- Four of these divide a shaking deck into three lanes for integrated circuits. 2,000 are needed a year.
- Each slides across the deck and is clamped by two M3 screws in cross slots. The slots lie 28.5 and 42.5 mm behind the line where the first part stops, and the screws can travel 90 mm across.
- All three lanes must open to 20 mm at once.
- A stop bar's face lies on that line. The guide reaches up to it but must not touch it.
- Tubes arrive from behind and have to find their lane.
- Nothing, screw heads included (1.7 mm high), may stand more than 8 mm above the deck.
- Plastic packages rub along it all day at 50 Hz; it is wiped with alcohol.

Three lanes of 20 mm and three guide widths must fit in 90 mm of travel, so a guide can be no wider than 10 mm. It is exactly that.

It is 60 mm long and starts 0.2 mm behind the stop. The last 16 mm taper to a 3 mm tip, which leads the tube into its lane. At 4 mm high, with button heads on top, it stands 5.7 mm above the deck.

The two 3.4 mm holes are 14 mm apart, like the slots. They sit 28.3 and 42.3 mm behind the guide's front end, over the slots. Two tight screws keep the guide from turning, but they don't set it square: loose, each slides in its own slot. The holes' play also lets the guide shift 0.2 mm forward, which is the whole gap to the stop. So a 0.2 mm shim is held against the stop, and the guide's front end pressed flat on it, while the screws are tightened.

The guide is milled from 6061, so the edges that steer the parts are straight and smooth. Hard anodising, 40 µm thick, resists the rubbing. The top edges have a 0.3 mm chamfer for parts and fingers.

CAD program (OpenSCAD, mm):

```openscad
// Guide. x = 0 is its front end, 0.2 mm behind the line where the first part stops; z = 0 is its underside.

$fn = 96;

CLEAR_3 = 3.4;  // clearance hole for an M3 thread
EDGE = 0.3;  // chamfer on edges that parts and hands meet
CROSS_SLOTS = [-60.5, -46.5];  // from the deck's front edge, STOP_W ahead of that line; so is GUIDE_X
GUIDE_L = 60;
GUIDE_W = 10;
GUIDE_T = 4;
GUIDE_TAPER = 16;
GUIDE_TIP = 3;
STOP_W = 18;
STOP_GAP = 0.2;
GUIDE_X = -STOP_W - STOP_GAP;
GUIDE_HOLES = [for (x = CROSS_SLOTS) [x - GUIDE_X, 0]];
eps = 0.01;

module outline() {
    half = [
        [0, GUIDE_W / 2],
        [GUIDE_TAPER - GUIDE_L, GUIDE_W / 2],
        [-GUIDE_L, GUIDE_TIP / 2]
    ];
    polygon(concat(half, [for (i = [2:-1:0]) [half[i][0], -half[i][1]]]));
}

module guide() {
    difference() {
        // the inset outline stands EDGE higher, which chamfers the top edges
        hull() {
            linear_extrude(GUIDE_T - EDGE) outline();
            linear_extrude(GUIDE_T) offset(delta = -EDGE) outline();
        }
        for (p = GUIDE_HOLES)
            translate([p[0], p[1], -eps])
                cylinder(h = GUIDE_T + 2 * eps, d = CLEAR_3);
    }
}

guide();
```
